- Carries the drying blade unit of a floor scrubber and lets it swing 20° to either side under a fixed arm.
- Datum: the swing centre, x across, y to the rear.
- Above: a slide pad 2.5 mm thick, then the arm, with two curved tracks at radii of 196 and 264 mm. Three flanged bushes on shoulder screws (M6, thread 9 mm long) run in them, at (±37.4, 192.4) and (0, 264).
- Below: two spring posts with the same thread at (±12, 282). Each spring pulls forward with up to 145 N.
- The blade unit hangs on two hand knobs with M8 studs at (±53.5, 303). It must break away to the rear if it snags, without damage.
- Just above a wet floor, with detergent.
- Quantity: 1,000 a year.

Everything here hangs on five M6 threads, so thread length sets the thickness. An 8 mm plate of 304 gives the screws 8 mm of engagement with no nuts, which would be in the way of tracks and springs. It is laser cut, then drilled and tapped in a jig, because the three track screws must match the curved tracks. Powder coating covers it, all but the five threads, which are plugged for it.

The outline follows the load points: 99 mm wide at the front edge and 137 mm at the rear edge, 132 mm long. The three track screws form a triangle, which keeps the plate from twisting under the arm.

The knobs sit in notches, not holes. These are 9 mm wide for the M8 studs and open to the rear, so a snagged blade unit slides out together with its knobs. About 9 mm of plate remains outside each notch.

The model, in CadQuery:

```python
"""Carrier. The squeegee pulls out of its open notches if it snags. The swing centre lies at x = 0, y = 30."""

import math
import cadquery as cq

SWING_Y = 30
TRACK_R = (196, 264)
TRACK_SPREAD = 11
CARRIER_T, KNOB_AT = 8, (53.5, 333)
SPRING_X = 12
SPRING_Y = (170, 312)
SIDES = (1, -1)


def both(points):
    """The points and their mirror images across x = 0."""
    return [(s * p[0], *p[1:]) for p in points for s in SIDES]


def symmetric(points):
    """A closed outline from its right half."""
    return [*points, *((-p[0], *p[1:]) for p in reversed(points))]


def on_track(radius, turn):
    return radius * math.sin(math.radians(turn)), SWING_Y + radius * math.cos(math.radians(turn))


def swing_screws():
    return [*both([on_track(TRACK_R[0], TRACK_SPREAD)]), on_track(TRACK_R[1], 0)]


def spring_posts(k):
    """The front pair stands on the arm, the rear pair on the carrier."""
    return both([(SPRING_X, SPRING_Y[k])])


def carrier_nose():
    x, y = swing_screws()[0]
    return x + 12, y - 12


outline = symmetric([carrier_nose(), (KNOB_AT[0] + 15, KNOB_AT[1] + 9)])

result = (
    cq.Workplane("XY")
    .polyline(outline)
    .close()
    .extrude(CARRIER_T)
    .edges("|Z").edges("<Y").fillet(8)
    .edges("|Z").edges(">Y").fillet(2)
    .pushPoints([(x, y + 15) for x, y in both([KNOB_AT])])
    .slot2D(39, 9, 90)
    .cutBlind(CARRIER_T)
    .pushPoints(swing_screws() + spring_posts(1))
    .circle(6 / 2)
    .cutBlind(CARRIER_T)
)
```
